- Programming key of an energy meter, behind a sealed door. With the door open a finger works it; with the door shut, a 100 N thumb press on the door must not.
- Datum: the switch's axis, and the outer face of the 2.5 mm cover wall that the key passes through.
- The sheet inside the shut door is 3.5 mm in front of that face. At 100 N the 2 mm door bends in by an estimated 0.17 x 100 x 52² / (2,300 x 2³) = 2.5 mm.
- Opening in the wall: 12.2 x 8.2 mm, with side notches 13.6 mm across and 1.5 mm wide. Pocket behind the wall, 2.5 mm deep: the 12.2 x 8.2 mm opening carries on, widened to 15.4 mm across over its middle 5 mm.
- Rubber membrane, 5 mm behind the datum face, with a 2 mm hole; it returns the key.
- Switch top 6.5 mm behind the face; 0.3 mm travel at 2.5 N, unloaded at rest.
- Mains-live electronics behind; 50,000 pieces a year.

The door decides the height. It leaves 3.5 mm and may bend in by 2.5 mm, so the key can stand at most 1 mm proud.

- **Height:** 0.8 mm proud, which is exactly its travel: 0.5 mm free and 0.3 mm in the switch. A finger presses it flush and the switch has worked. The bent door would still be 0.2 mm away, and the free travel adds 0.5 mm before the switch is touched. The bending is an estimate, so the press has to be tested.
- **Cap:** 12 x 8 mm, 0.1 mm clear all round, hollow behind a 1.8 mm top.
- **Ears:** 15 x 4.6 x 1.5 mm; they stop behind the wall and keep the key in.
- **Ribs:** 13.4 mm across, 0.1 mm clear on each side in the notches.
- **Stem:** 2.4 mm thick, held by the membrane's 2 mm hole, with a shoulder that stretches the rubber by 0.2 mm to push the key forward.

Injection-moulded polycarbonate V0 insulates and resists flame beside the live boards.

The model, in CadQuery:

```python
"""Setup button. Low, so that a thumb doesn't work it through the sealed door.

z = 0 is the back of the ears, 4 mm behind the wall's outer face, and z points out toward the finger.
SEAT is the height of that outer face over the meter's back.
"""

import cadquery as cq

WALL = 2.5
DRAFT = 1
RIB_DRAFT = 0.5
SEAT = 69
KEY_W = 12
KEY_H = 8
KEY_EARS, KEY_FLANGE, KEY_SHOULDER, STEM_D, STEM_L = (15, 4.6), 1.5, 1, 2.4, 2
KEY_RIBS = (13.4, 1.3)
KEY_PLAY = 0.5
SWITCH_TRAVEL = 0.3
KEY_Z, KEY_TRAVEL = SEAT - WALL - KEY_FLANGE, KEY_PLAY + SWITCH_TRAVEL

top = SEAT + KEY_TRAVEL
height = top - KEY_Z

button = (
    cq.Workplane("XY")
    .rect(KEY_W, KEY_H)
    .extrude(height, taper=RIB_DRAFT)
    .faces(">Z")
    .edges()
    .fillet(0.6)
)
ears = cq.Workplane("XY").rect(*KEY_EARS).extrude(KEY_FLANGE)
ribs = (
    cq.Workplane("XY")
    .workplane(offset=KEY_FLANGE)
    .rect(*KEY_RIBS)
    .extrude(SEAT - KEY_Z + KEY_PLAY - KEY_FLANGE)
)

# Two pockets, with a 1.3 web between them
pocket_l = KEY_W / 2 - 1.4 - 0.65
pocket_x = 0.65 + pocket_l / 2
hollow = (
    cq.Workplane("XY")
    .pushPoints([(-pocket_x, 0), (pocket_x, 0)])
    .rect(pocket_l, KEY_H - 2 * 1.4)
    .extrude(height - 1.8, taper=RIB_DRAFT)
    .edges("not <Z")
    .fillet(0.7)
)

boss = (
    cq.Workplane("XY", origin=(0, 0, height - 1))
    .workplane(invert=True)
    .circle((STEM_D + 0.3) / 2)
    .extrude(height - 1, taper=RIB_DRAFT)
)
shoulder = (
    cq.Workplane("XY")
    .workplane(invert=True)
    .rect(1.3, 4)
    .extrude(KEY_SHOULDER + 0.2, taper=DRAFT)  # stretches the membrane by 0.2
)
stem = (
    cq.Workplane("XY")
    .workplane(invert=True)
    .circle(STEM_D / 2)
    .extrude(STEM_L, taper=RIB_DRAFT)
)

result = (
    button.union(ears)
    .union(ribs)
    .cut(hollow)
    .union(boss)
    .union(shoulder)
    .union(stem)
)
```
